If a robot's control fails, its forearm runs on past the end of its range until a lug on it hits a buffer. This piece is the buffer's body, which may be spoilt in the crash and renewed.

- It stands on a flat machined seat of cast iron and carries a 40 × 40 mm steel striking plate, 6 mm thick.
- One M8 screw runs down the middle, from the plate into the seat.
- The lug strikes square, 212 mm from the joint's axis.
- At rest the loaded arm leans on it with 33 kN, and this must leave no set.
- In a crash it must take 3.2 kJ.
- Room: up to 60 mm between seat and plate.
- Indoors, 0 to 45 °C. 400 a year.

A spring or rubber block of this size can't take 3.2 kJ, but a steel tube that folds can, once. Square S355 tube is stock, so the piece is only sawn to length, and the plate can be welded on.

The tube is 40 mm square, to match the plate, with a 3 mm wall. Its section is about 420 mm². The resting load gives 33,000 / 420 = 79 MPa, far below yield, so no set remains.

Folding is estimated at 115 kN, which still wants a drop test. The energy then needs 3,200 / 115 = 28 mm. A tube folds by about 70% of its length, so 44 mm gives 31 mm of stroke and stays well inside the room. A thicker wall would only raise the force on seat and lug. The 34 mm inside clears the screw.

The part in CadQuery (millimetres):

```python
"""Elbow stop tube."""

import cadquery as cq

STOP_SIDE = 40
STOP_CORNER = 6
STOP_TUBES = {2: (4, 90), 3: (3, 44)}  # wall and length

axis = 3

wall, length = STOP_TUBES[axis]
bore = STOP_SIDE - 2 * wall

result = (
    cq.Workplane("XY")
    .rect(STOP_SIDE, STOP_SIDE)
    .extrude(length)
    .edges("|Z")
    .fillet(STOP_CORNER)
    .cut(
        cq.Workplane("XY")
        .rect(bore, bore)
        .extrude(length)
        .edges("|Z")
        .fillet(STOP_CORNER - wall)
    )
)
```
